Where a drone's arm cable enters the arm tube, it must be held, so that folding the arm doesn't tug at the plugs in the body. Splash water should also be kept from running along the tube.

- Tube: round, 27 mm bore, smooth. The part may sit anywhere in the first 100 mm from the inner end. It is fitted before the tube is glued into the body's arm root, which leaves only a 25 mm hole in front of that end.
- Cable: two power wires of about 4.5 mm and two signal wires of about 1.2 mm, all with soft silicone insulation. They run along the tube's axis.
- It must grip without tools or glue, and be pulled out again for repair.
- -20 to 40 °C, with vibration from a rotor at about 50 turns a second.
- One per arm, 160 a year.

A plain rubber disc does both jobs, once the signal wires are bound to the power wires. It is 27.6 mm across in a 27 mm bore, so it is squeezed by 0.3 mm all round and holds itself by friction. For repair it has to pass the 25 mm hole, which is 2.6 mm narrower than the disc: the wires are drawn out first, then the empty disc is bent and hooked out.

The bore is 8 mm. Two 4.5 mm power wires side by side measure 9 mm, so they stretch it and are gripped. Unbound signal wires would not be: they are 1.2 mm thick and would lie loose in gaps of about 2 mm beside the power wires, so a tug would reach their plug. Before the cable is fitted, the four wires are therefore bound tightly together where they pass the disc, with two turns of self-fusing silicone tape 0.5 mm thick and the signal wires in the grooves between the power wires. The tape adds up to 1 mm all round, so the bundle is up to 11 mm wide and the bore grips all four wires through it. The tape is wound by hand without glue, and comes out with the wires. Small gaps stay between the round wires. It therefore checks splashes but does not make a watertight seal.

At 6 mm thick it has enough length in the tube to stand square. EPDM stays elastic at -20 °C and stands weather. Having no lips or grooves, it can be cut from 6 mm sheet, and 160 a year need no rubber mould.

The part in OpenSCAD (millimetres):

```openscad
// Grommet.

$fn = 96;

GROMMET_D = 27.6;
GROMMET_T = 6;
GROMMET_BORE = 8;  // grips the four wires, bound with silicone tape to a bundle up to 11 wide
eps = 0.01;

difference() {
    cylinder(d = GROMMET_D, h = GROMMET_T);
    translate([0, 0, -eps])
        cylinder(d = GROMMET_BORE, h = GROMMET_T + 2 * eps);
}
```
